The removable steel side wall of a heated and cooled outdoor cabinet needs insulation on its inner face, in two fields. Each field is bounded by a stiffener on one side and by sealing strips on the other three: the smaller is 351 mm wide, and both are 1,148 mm high. Up to 40 mm of depth is free, as far as the inner side of the frame tubes. Outside air ranges from -15 to +40 °C, the inside is held between 5 and 35 °C, and the sheet will sweat behind anything that lets damp air through. The wall is taken off for service, so the insulation must stay on it. We fit 400 pieces a year.

Bare sheet resists heat only through the air films on both sides, about 0.17 m²K/W. A 20 mm layer of foam at 0.04 W/mK adds 0.5, so the heat flow falls to about a quarter. Filling the whole 40 mm would take about 40% off what remains, but would cost twice the foam.

The foam is closed-cell, because moist air must not reach the cold steel through it. It is soft and light, and is glued flat to the wall, so it comes away with it.

The piece is a plain rectangle, 345 x 1,140 mm, cut to length from slit sheet. Sized for the smaller field, it leaves 3 mm on each side and 4 mm above and below. It therefore never lifts the sealing strips or rides up on the stiffener. The wider field takes the same piece and keeps a bare edge of about 30 mm, which I accept for having one size.

The model, in FreeCAD:

```python
"""Wall liner."""

import FreeCAD as App
import Part
from FreeCAD import Vector

LINER_T = 20  # closed-cell insulation, glued inside the skin between frame and stiffeners
LINERS = {"Wall liner": (345, 1140)}

wide, deep = LINERS["Wall liner"]
liner = Part.makeBox(wide, deep, LINER_T, Vector(-wide / 2, -deep / 2, 0))

result = liner
Part.show(result)
```
